The rear end of a robot's counterbalance cylinder swings about 26 degrees on a pin that stands out from a cast iron boss. From the boss' face inward there is a 60 mm bore, 90 deep, with an M12 set screw entering from above 66 mm in. Outward from the same face come a 37 mm spacer, a spherical bearing's inner ring (bore 60, width 44) and a second 37 mm spacer, and all three must be held against the boss. The cylinder's eye round them is 116 wide, centred on the bearing, and its outer side is open to 90 mm. The pull is 62 kN, or 70 kN with warm gas, square to the pin at the bearing's middle. It works in a dusty, wet hall, and the pin must come out for service. Demand is 400 a year.

This is a cantilever: 70 kN acts 59 mm from the boss' face. On a 60 mm pin that gives 70,000 × 59 / 21,200 = 195 MPa in bending. The alloy steel 42CrMo4 carries it with a good reserve, also in fatigue.

I turn the pin, induction harden it and grind it to 59.96 mm, so that it slides into bore and bearing by hand. It is 206 long: 118 for the stack and 88 in the boss, 2 short of the bore's end.

A 10 mm head keeps the stack on. At 120 across it also covers the eye's 90 mm opening, with a gap of 1 mm, and so shields the bearing from dirt. The set screw drops into a groove 13 wide and 3 deep, 184 from the head. The groove lies deep in the boss, where little bending is left.

For service the pin must be pulled out by its head. Its bore is blind, so nothing can drive it from behind, and the 1 mm gap under the head is too narrow for a puller's claws. So the head has an M16 thread in its middle, 24 deep, for a slide hammer. The drilling ends 23 mm under the head, short of the bearing's ring at 37, where the pin carries no bending yet. The thread is packed with grease against dust and rust.

The part in CadQuery (millimetres):

```python
"""Rear pin, along z. The head's underside is z = 0, 118 out from the boss' face, and the shank points to -z, into the boss."""

import math
import cadquery as cq

CENTRE_HOLE = 4  # deep, 60 degrees
SLIP = 0.04  # off the diameter of a spigot or running shaft
PITCH = {16: 2}
BALANCER_Y = -310
PIVOT_FACE = -251
PIVOT_SCREW_Y = -185
PIVOT_BORE = 60
REAR_PIN, PIN_GROOVE, REAR_PIN_Y = PIVOT_BORE - SLIP, 3, 2 * BALANCER_Y - PIVOT_FACE

length, head, high = 206, 120, 10
r = REAR_PIN / 2
groove = REAR_PIN_Y - PIVOT_SCREW_Y  # z of the groove for an M12 set screw

profile = [
    (0, CENTRE_HOLE - length),
    (CENTRE_HOLE / math.sqrt(3), -length),
    (r - 1.5, -length),
    (r, 1.5 - length),
    (r, groove - 6.5),
    (r - PIN_GROOVE, groove - 6.5),
    (r - PIN_GROOVE, groove + 6.5),
    (r, groove + 6.5),
    (r, 0),
    (head / 2 - 0.5, 0),
    (head / 2, 0.5),
    (head / 2, high - 2),
    (head / 2 - 2, high),
    (0, high),
]
piece = cq.Workplane("XZ").polyline(profile).close().revolve(360, (0, 0, 0), (0, 1, 0))

# in the head's outer face, for a slide hammer
d, depth = 16, 24
core = (d - PITCH[d]) / 2
deep = depth + 3 * PITCH[d]
puller = (
    cq.Workplane("XZ", origin=(0, 0, high))
    .polyline([
        (0, -deep - core * math.tan(math.radians(20))),
        (core, -deep),
        (core, -depth),
        (d / 2, -depth),
        (d / 2, 0.5),
        (0, 0.5),
    ])
    .close()
    .revolve(360, (0, 0, 0), (0, 1, 0))
)

result = piece.cut(puller)
```
